Please design the cover for the encoder in the middle of a robot's turret floor. The floor is a flat, powder-coated casting that turns with the arm, and coolant mist and swarf fall on it from above.

From the floor's centre: a circuit board of 56 × 22 mm stands across it on 3 mm spacers. There are two holes of 16 mm: a post with the encoder's magnet comes up in the one at the centre, and the board's leads in the other, 27 mm behind it. Three M3 threads, 8 mm deep, lie at 34 mm radius, the first straight ahead and the others 120° apart. The motor's hood begins 60 mm behind the centre. The arm's linkage swings close by: on either side a crank passes with its inner face 43 mm from the centre, down to 13 mm over the floor beside it, and 40 mm ahead of the centre a link's end comes down to 40 mm over the floor. The cover carries no load, but comes off whenever the encoder is checked. 150 a year.

The rear cable hole reaches 35 mm from the centre, so the cap needs an inside radius beyond that. It gets 39 mm, with a 3 mm wall and a 2.5 mm top. The foot is 86 mm across and stays 17 mm clear of the motor's hood. The wall passes the cranks with 1 mm to spare on either side; the foot, 9 mm high, stays 4 mm below them, and the top 4 mm below the link's end. So the cap can't grow wider or much higher.

At 150 a year a mould doesn't pay for so plain a cover. It is sintered from PA12 powder, face down, and painted.

Three posts of 11 mm run from the foot up into the top and merge with the wall. Each is counterbored from above, down to 10 mm over the floor, so an ordinary M3 × 16 screw reaches 6 mm into its thread although the cap is 36 mm high. The pull then goes straight into the foot and doesn't bend the top. The foot is a flat ring that can be bedded on sealant against the mist. The posts end level with it and need sealant round their screw holes too, as coolant gathers in the counterbores and can seep down past the screws. A shallow groove runs round the outside above it.

The part in FreeCAD (millimetres):

```python
"""Centre cap."""

from math import cos, radians, sin
import FreeCAD as App
import Part
from FreeCAD import Vector

CAP1_R, CAP1_H, CAP1_SCREW_R = 42, 36, 34
CLEARANCE = {3: 3.4, 4: 4.5, 5: 5.5, 6: 6.6, 8: 9}
COUNTERBORE = {3: 6.5, 4: 8, 5: 10, 6: 11, 8: 15}
UP = Vector(0, 0, 1)


def polar(centre, r, angle):
    return centre + Vector(r * cos(radians(angle)), r * sin(radians(angle)), 0)


def circle_of(pcd, count, start=0):
    return [polar(Vector(), pcd / 2, start + 360 * k / count) for k in range(count)]


CAP1_SCREWS = circle_of(2 * CAP1_SCREW_R, 3, -90)


def turned(*profile):
    """A revolve about Z of corners (diameter, z); a third number chamfers that corner."""
    corner, points = [Vector(p[0] / 2, 0, p[1]) for p in profile], []
    for k, p in enumerate(profile):
        ends = (corner[k - 1], corner[(k + 1) % len(corner)])
        points += [corner[k] + (e - corner[k]).normalize() * p[2] for e in ends] if len(p) > 2 else [corner[k]]
    return Part.Face(Part.makePolygon(points + points[:1])).revolve(Vector(), UP, 360)


def counterbored(place, m, sink, depth):
    bore = Part.makeCylinder(COUNTERBORE[m] / 2, sink, place - UP * sink)
    return bore.fuse(Part.makeCylinder(CLEARANCE[m] / 2, depth, place - UP * depth))


cap = turned((2 * CAP1_R - 6, 0), (2 * CAP1_R + 2, 0), (2 * CAP1_R + 2, 9, 1), (2 * CAP1_R - 2, 9), (2 * CAP1_R - 2, 11), (2 * CAP1_R, 11), (2 * CAP1_R, CAP1_H, 3), (0, CAP1_H),
             (0, CAP1_H - 2.5), (2 * CAP1_R - 6, CAP1_H - 2.5, 2))
cap = cap.multiFuse([Part.makeCylinder(11 / 2, CAP1_H - 1, spot) for spot in CAP1_SCREWS]).removeSplitter()
for spot in CAP1_SCREWS:
    cap = cap.cut(counterbored(spot + UP * CAP1_H, 3, CAP1_H - 10, CAP1_H))

result = cap.removeSplitter()
Part.show(result)
```
